- The front sill of a booklet maker: sheets slide over it onto a bed, and a collator hooks onto it.
- Datum: its front plane, the machine's middle and the floor.
- Collator: two studs 142 mm each side of the middle, seated 723 mm up; shank 4.5 mm, head 9 mm; together they pull forward with up to 50 N. Its delivery lip is 770 mm up.
- Side walls: inner faces 404 mm apart. Each has clearance holes for M4 screws 22 mm behind the front plane at 737.7 mm, and 47 mm behind at 731 mm.
- The bed's upper edge is 70 mm behind, 735 mm up.
- An optical sensor looks up through the surface 42 mm from the middle; its window is 15 x 7 mm, with M3 studs 30 mm apart.
- Two scale strips, 10 x 185 mm, lie near the front edge.
- Paper dust, dry room. 300 a year.

Sheets need a smooth slide and the collator a firm hook, so one bent sheet serves as both. It is 2 mm DC01 steel, laser-cut, bent and powder coated.

The top lies 756 mm up, under the collator's lip, and falls at 15° toward the bed. It ends about 3 mm above the bed's edge, so a sheet drops onto the bed and cannot catch on it.

The front hangs down 54 mm. Each keyhole has a 10 mm round for the stud's head and a 5 mm slot below it for the shank. A stud pulling with 25 N, 32 mm below the bend, gives 800 N mm. Spread over some 60 mm of sheet, that is about 20 MPa.

Flanges at both sides reach the walls and carry two pressed-in M4 nuts each, so the screws go in from outside. Their holes and those for the sensor's studs are drilled, because clinched parts need a true hole. The sensor gets a 16 x 8 mm window.

The part in CadQuery (millimetres):

```python
"""Infeed rail. Its front plane is x = -231, and x runs toward the bed; y = 0 is the machine's middle, and z = 0 the floor."""

from math import dist, radians, tan
import cadquery as cq

SHEET = 2
M3 = 3
M4 = 4
PRESS_HOLE = {M3: 5.4, M4: 5.4}  # for self-clinching standoffs and nuts
FLANGE, FIX = 20, 12  # height of a side flange, and of the screws in it
SIDES = (1, -1)
INSIDE = 404
HALF = INSIDE / 2
RAIL_X, RAIL_TOP, RAIL_BOTTOM, RAIL_RUN, RAIL_SLOPE = -231, 756, 702, 67, 15
RAIL = [(RAIL_X, RAIL_BOTTOM), (RAIL_X, RAIL_TOP), (RAIL_X + RAIL_RUN, RAIL_TOP - RAIL_RUN * tan(radians(RAIL_SLOPE)))]
KEYHOLE_Y, KEYHOLE_Z, SENSOR_AT, SENSOR_FIX, SENSOR_WINDOW = 142, 735, (48, 42), (-15, 15), (16, 8)
ON_RAIL = cq.Plane(
    origin=(RAIL_X, 0, RAIL_TOP),
    xDir=(1, 0, -tan(radians(RAIL_SLOPE))),
    normal=(tan(radians(RAIL_SLOPE)), 0, 1),
)


def along(p, q, s, right=0):
    """The point s from p toward q (from q, if negative), set off to the right of that line."""
    dx, dz = (q[0] - p[0]) / dist(p, q), (q[1] - p[1]) / dist(p, q)
    s %= dist(p, q)
    return p[0] + s * dx + right * dz, p[1] + s * dz - right * dx


def xyz(p, y=0):
    return p[0], y, p[1]


RAIL_SCREWS = [along(*RAIL[1:], s, FIX) for s in (26, 52)]


def folded(path, t, width, angle):
    """Sheet across y. The path (x, z) is its outer face, and bends to the right by the angle."""
    start, corner, end = path
    setback = 2 * t * tan(radians(angle / 2))  # from the corner to the ends of the bend
    return (
        cq.Workplane("XZ")
        .moveTo(*start)
        .lineTo(*along(start, corner, -setback))
        .tangentArcPoint(along(corner, end, setback), relative=False)
        .lineTo(*end)
        .lineTo(*along(end, corner, 0, -t))
        .lineTo(*along(corner, end, setback, t))
        .tangentArcPoint(along(start, corner, -setback, t), relative=False)
        .lineTo(*along(start, corner, 0, t))
        .close()
        .extrude(width / 2, both=True)
    )


def flange(at, length, out, up, t, height=FLANGE):
    """A flange that leaves the edge at `at` along `out`, and bends toward `up` at a radius of t."""
    return (
        cq.Workplane(cq.Plane(at, out, cq.Vector(*out).cross(cq.Vector(*up))))
        .moveTo(0, 0)
        .radiusArc((2 * t, 2 * t), -2 * t)
        .lineTo(2 * t, height)
        .lineTo(t, height)
        .lineTo(t, 2 * t)
        .radiusArc((0, t), t)
        .close()
        .extrude(length / 2, both=True)
    )


def side_flanges(body, p, q, t, half=HALF, height=FLANGE):
    """Adds a flange at each side from p to q, standing to the right of that line."""
    for side in SIDES:
        at = xyz(along(p, q, dist(p, q) / 2), side * (half - 2 * t))
        body = body.union(flange(at, dist(p, q), (0, side, 0), (q[1] - p[1], 0, p[0] - q[0]), t, height))
    return body


rail = folded(RAIL, SHEET, INSIDE - 4 * SHEET, 90 + RAIL_SLOPE)
rail = side_flanges(rail, along(*RAIL[1:], 17), along(*RAIL[1:], 61), SHEET)
rail = rail.cut(
    cq.Workplane("XZ").pushPoints(RAIL_SCREWS).circle(PRESS_HOLE[M4] / 2).extrude(INSIDE, both=True)
)

# keyholes for a collator's studs
keyholes = (
    cq.Workplane("YZ", origin=(RAIL_X, 0, 0))
    .pushPoints([(-KEYHOLE_Y, KEYHOLE_Z), (KEYHOLE_Y, KEYHOLE_Z)])
    .circle(5)
    .extrude(SHEET)
)
keyhole_slots = (
    cq.Workplane("YZ", origin=(RAIL_X, 0, 0))
    .pushPoints([(-KEYHOLE_Y, KEYHOLE_Z - 6), (KEYHOLE_Y, KEYHOLE_Z - 6)])
    .slot2D(16, 5, 90)
    .extrude(SHEET)
)
rail = rail.cut(keyholes.union(keyhole_slots))

sensor_window = cq.Workplane(ON_RAIL).center(*SENSOR_AT).slot2D(*SENSOR_WINDOW, 90).extrude(-SHEET)
sensor_holes = (
    cq.Workplane(ON_RAIL)
    .center(*SENSOR_AT)
    .pushPoints([(0, y) for y in SENSOR_FIX])
    .circle(M3 / 2)
    .extrude(-SHEET)
)
rail = rail.cut(sensor_window).cut(sensor_holes)

result = rail
```
